- Carries a small rotary encoder behind the brake of a drive motor.
- Datum: the motor's axis and the brake's flat rear face, 148 mm in diameter.
- Three M6 screws, evenly spaced at 66 mm radius, run through this part and the 54.9 mm deep brake into the motor. They are 70 mm long and need at least 8 mm of thread there.
- A 12 mm shaft turns through the middle.
- The encoder's case is held by a thin spring sheet, 0.4 mm, with three M4 screws, 6 mm long, at 37 mm radius, in line with the M6 screws.
- Load: 0.3 kg and the encoder's drag.
- Sheltered under the cart, some dust. 120 a year.

The load is next to nothing, so screws and access decide everything. The brake's own three screws clamp this plate too, which saves a second set of threads.

The thickness has to suit both screw lengths. At 6.35 mm, the M6 x 70 screws still reach 8.75 mm into the motor. The M4 screws find 5.6 mm of thread and stop short of the brake. A 12.7 mm plate would leave the M6 screws only 2.4 mm.

The disc is 152 mm across, which leaves 10 mm outside the M6 centres and carries the whole screw head. A 30 mm hole gives the shaft 9 mm all round. The spring sheet takes up small errors of position, so laser-cut accuracy is enough and nothing needs turning.

S235, with the M4 holes tapped in a jig, then zinc plated.

CAD program (CadQuery, mm):

```python
"""Encoder plate."""

import cadquery as cq

MOUNT_T = 6.35
BRAKE_BOLT_R = 66
ENCODER_BOLT_R = 37

plate = (
    cq.Workplane("XY")
    .circle(BRAKE_BOLT_R + 10)
    .circle(30 / 2)
    .extrude(MOUNT_T)
)


def holes(d, radius, count, start=0):
    return (
        cq.Workplane("XY")
        .polarArray(radius, start, 360, count)
        .circle(d / 2)
        .extrude(MOUNT_T)
    )


plate = plate.cut(holes(6.6, BRAKE_BOLT_R, 3, 90))
plate = plate.cut(holes(4, ENCODER_BOLT_R, 3, 90))

result = plate
```
